A glue-dispensing machine has a belt conveyor running through its steel frame. This member is the conveyor's right-hand support, between the front and rear posts.

Distances run rearward from the front post's rear face.
- Posts: 70 mm square steel, 760 mm apart.
- Conveyor: two 40 mm wide rails cross at 25 and 525 mm. Each has an 8 mm slot with M6 nuts in its underside. A 1 mm drip pan lies between, and its underside is 722 mm above the floor.
- A 40 mm high cross member joins the inner face, centred at 310 mm.
- A 1.5 mm side panel covers the outer face and must end flush with the posts. Its M4 screws lie at 50, 380 and 710 mm, 20 mm below the top.
- Load: 350 N down at each rail.
- The rails are bolted down once the frame is welded and coated, with the pan in place.
- Indoor use. 150 a year.

The member joins steel posts and carries 700 N, so it is S235 square tube, sawn to 760 mm, drilled in a jig and welded in.

The tube is 40 x 40 x 4 mm. The rail at 525 mm gives the largest moment, about 60 N m. At that section, less its two holes, the modulus is about 4,400 mm³, so the stress is 14 MPa. The 4 mm wall also gives the panel's M4 screws a thread as long as their diameter, without inserts.

The conveyor and pan cover the top, so the M6 screws have to come from below. The upper wall has 6.6 mm holes at both rails. The lower wall has 12 mm holes in line with them, which let the 10 mm screw heads through to bear inside the tube. Short screws then clamp one 4 mm wall, and the tube isn't squeezed.

The part in build123d (millimetres):

```python
"""Right bearer.

x runs rearward from the tube's middle, which lies 380 mm behind the front post's rear face; z is up, and the outer face looks along -y.
"""

from build123d import *

RIGHT = (1, 0, 0)
BACK = (0, 1, 0)
UP = (0, 0, 1)
DOWN = (0, 0, -1)
SIDES = (-1, 1)
CLEAR = {3: 3.4, 4: 4.5, 5: 5.5, 6: 6.6}
DEPTH = 900
POST, MEMBER, WALL = 70, 40, 4  # the wall gives an M4 thread its diameter in length
SIDE_SPAN = DEPTH - 2 * POST
SIDE_SCREWS = (-330, 0, 330)  # along the tube from its middle
RAIL_W = 40
RAIL_GAP, BELT_Y = 460, 345
RAIL_OFFSET = (RAIL_GAP + RAIL_W) / 2
BELOW_FACE = (Align.CENTER, Align.CENTER, Align.MAX)
CUT = Mode.SUBTRACT


def at(origin, z=UP, x=None):
    """A place whose z axis points along z, and its x axis along x."""
    return Location(Plane(origin, x_dir=x or (BACK if abs(z[0]) > 0.9 else RIGHT), z_dir=z))


def holes(points, out, d, depth, lead_in=0):
    """Holes into the face that looks along out."""
    with Locations(*[at(p, out) for p in points]):
        Cylinder(d / 2, depth, align=BELOW_FACE, mode=CUT)
        if lead_in:
            Cone(d / 2, d / 2 + lead_in, lead_in, align=BELOW_FACE, mode=CUT)


def tube(w, h, wall, length):
    """Rectangular steel tube along x, w wide in y and h high in z."""
    with BuildPart() as bar:
        with BuildSketch(Plane.YZ):
            RectangleRounded(w, h, 1.5 * wall)
            RectangleRounded(w - 2 * wall, h - 2 * wall, wall / 2, mode=CUT)
        extrude(amount=length / 2, both=True)
    return bar.part


side = -1

with BuildPart() as bar:  # the conveyor is bolted down on it
    add(tube(MEMBER, MEMBER, WALL, SIDE_SPAN))
    holes([(x, side * MEMBER / 2, 0) for x in SIDE_SCREWS], (0, side, 0), 4, WALL)
    rails = [BELT_Y - DEPTH / 2 + s * RAIL_OFFSET for s in SIDES]
    holes([(x, 0, MEMBER / 2) for x in rails], UP, CLEAR[6], WALL)
    holes([(x, 0, -MEMBER / 2) for x in rails], DOWN, 12, WALL)  # the screws' heads pass here

result = bar.part
```
